- A spacer between the open end of a robot joint's barrel and its cap; 20 a year.
- Datum: the barrel's end face is z = 0, with +z toward the cap.
- Barrel: outside Ø110 mm, bore Ø96.
- Cap: outside Ø110, with a centring lip Ø92.5 that reaches 2 mm below its foot. Hollow screw flutes start at its foot, and their inner walls come in to radius 44.5.
- Eight M3 screws run from the cap into the barrel on Ø102, the first at 22.5°.
- A circuit board of radius 44.5 stands inside, its top at z = 5.6. It must not touch the flutes.
- Load: the screws' clamping and knocks from people. Visible, indoors.

The board is as wide as the space between the cap's flutes, so the cap must start above it. A ring 8 mm high puts the flutes 2.4 mm over the board.

The ring centres both neighbours. A spigot Ø95.8, 2 mm deep, drops into the barrel's Ø96 bore. The ring's own bore of Ø93 takes the cap's Ø92.5 lip and clears the board's rim by 2 mm. The spigot's wall is only 1.4 mm, which is enough because it locates and carries nothing.

All of this is round, so the ring is turned from 6061 tube in two chuckings, then drilled with eight Ø3.4 holes for the cap's screws. It needs no fasteners of its own. Chamfers of 0.5 mm lead the spigot and the lip in, and the outer edges are broken by 0.3 to 0.5 mm. It is painted to match the barrel.

CAD program (OpenSCAD, mm):

```openscad
// Cap ring.

$fn = 96;

CLEAR_M3 = 3.4;
LEAD = 0.5;  // lead-in chamfer
BARREL_R = 55;
RIM_R = 48;
CAP_RING_T = 8;
CAP_RING_BORE_R = 46.5;
CAP_PCD = 102;
CAP_HOLES = bolt_circle(CAP_PCD, 8, 22.5);
eps = 0.01;

function polar(radius, angle) = radius * [cos(angle), sin(angle)];

function bolt_circle(diameter, count, first = 0) =
    [for (k = [0:count - 1]) polar(diameter / 2, first + 360 * k / count)];

// The point at a given distance from one corner towards another.
function towards(from, to, distance) =
    from + (to - from) * distance / norm(to - from);

function xy(corner) = [corner[0], corner[1]];

// An outline in which each corner [a, b, chamfer] is broken.
function chamfered(corners) =
    let (n = len(corners))
    [for (i = [0:n - 1])
        let (
            before = xy(corners[(i + n - 1) % n]),
            corner = xy(corners[i]),
            after = xy(corners[(i + 1) % n]),
            chamfer = corners[i][2]
        )
        each len(corners[i]) == 2
            ? [corner]
            : [towards(corner, before, chamfer), towards(corner, after, chamfer)]
    ];

// Revolves a half section of [radius, z] corners.
module turned(corners) {
    rotate_extrude($fn = 360)
        polygon(chamfered(corners));
}

module rods(places, diameter, start, end) {
    for (p = places)
        translate([p[0], p[1], min(start, end)])
            cylinder(d = diameter, h = abs(end - start));
}

CAP_RING = [
    [CAP_RING_BORE_R, -2, 0.3],
    [RIM_R - 0.1, -2, LEAD],
    [RIM_R - 0.1, 0],
    [BARREL_R, 0, LEAD],
    [BARREL_R, CAP_RING_T, 0.3],
    [CAP_RING_BORE_R, CAP_RING_T, LEAD]
];

difference() {
    turned(CAP_RING);
    rods(CAP_HOLES, CLEAR_M3, -eps, CAP_RING_T + eps);
}
```
